- Leads four thin wires through the middle of a robot's wrist joint, and carries the ring that a magnetic encoder reads. It turns with the joint's output.
- Datum: the output flange's outer face, z = 0, z toward the encoder.
- Flange: a 10 mm bore, 4.2 mm long, holds the tube.
- From z = 5 to 60 a motor shaft with an 11 mm bore spins round it at 6,060 rpm; they must never touch.
- A plain bush for 10 mm steadies it from z = 61.4 to 64.4.
- Encoder ring: 9 mm bore, 2.5 mm thick, from z = 64.85; it must come off for service.
- In one joint of three, a slip ring's plastic spigot, 7.3 mm across and 5 mm long, is pushed into the encoder end.
- In the other two the wires twist a full turn each way. They must not chafe in any of them.
- 7,500 a year.

The spinning shaft decides the outside. At 9.96 mm the tube keeps 0.52 mm clear all round, and it is held at both ends: by a 10.05 mm press seat in the flange, and by the bush. A 12 mm collar stops it against the flange's face.

The encoder ring rests on a shoulder at z = 64.85. The end beyond it has an M9 × 0.5 thread, so a thin nut clamps the ring and lets it off again.

The bore is 7 mm, which leaves the wires loose enough to twist, and both mouths are flared so that they don't rub on an edge. At the encoder end it is reamed to 7.2 mm for the slip ring's spigot. All three tubes get this, so there is one part to stock.

Stainless 303 cuts cleanly with a fine thread, doesn't rust and is hardly magnetic, which suits the encoder. It is turned from tube on a centre.

The part in CadQuery (millimetres):

```python
"""Small wire tube. The brief's datum, the output flange's outer face, is at z = -50.35 here; z runs toward the encoder in both."""

import math
import cadquery as cq

SLIP = 0.04
TIGHT = 0.02
DRIVEN = 0.05
SEAM_GAP = 2
TUBE_D = 10
TUBE_BORE = 7
TUBE_THREAD = 9
TUBE_TOP = 19
TUBE_FLARE = 0.4
BEARING_W = 5
PRELOAD_ROOM = 0.8
OUTPUT_RING_Z = 14.5
SLIP_RING_SEAT, SLIP_RING_SPIGOT = 7.2, 5  # reamed into the small wire tube
SLIP_RING_FLOOR = TUBE_TOP - SLIP_RING_SPIGOT - 1

OUT = 40.35  # to the barrel's output end
BAND = 8  # width of the flat ring, and depth of a seam's socket
GEAR_Z = -OUT
SEAM_Z = -OUT - SEAM_GAP
FLANGE_Z = SEAM_Z - BAND


def tan(angle):
    return math.tan(math.radians(angle))


def wire_tube_profile():
    """Pressed into the output flange up to its collar; a nut clamps the encoder ring on its shoulder; both mouths are flared for the wires."""
    low, land, bore = FLANGE_Z, GEAR_Z - BEARING_W - PRELOAD_ROOM, TUBE_BORE / 2
    seat, r, nose = (TUBE_D + DRIVEN) / 2, (TUBE_D - SLIP) / 2, (TUBE_THREAD - TIGHT) / 2
    throat = SLIP_RING_SEAT / 2
    return [
        (bore + 2 * TUBE_FLARE, low - 1),
        (TUBE_D / 2 + 1, low - 1),
        (TUBE_D / 2 + 1, low),
        (seat, low),
        (seat, land),
        (r, land + 0.3),
        (r, OUTPUT_RING_Z),
        (nose, OUTPUT_RING_Z),
        (nose, TUBE_TOP - 0.3),
        (nose - 0.3, TUBE_TOP),
        (bore + TUBE_FLARE, TUBE_TOP),
        (throat, TUBE_TOP - (bore + TUBE_FLARE - throat) / tan(30)),
        (throat, SLIP_RING_FLOOR),
        (bore, SLIP_RING_FLOOR - throat + bore),
        (bore, low - 1 + 2 * TUBE_FLARE / tan(30)),
    ]


result = (
    cq.Workplane("XZ")
    .polyline(wire_tube_profile())
    .close()
    .revolve(360, (0, 0, 0), (0, 1, 0))
)
```
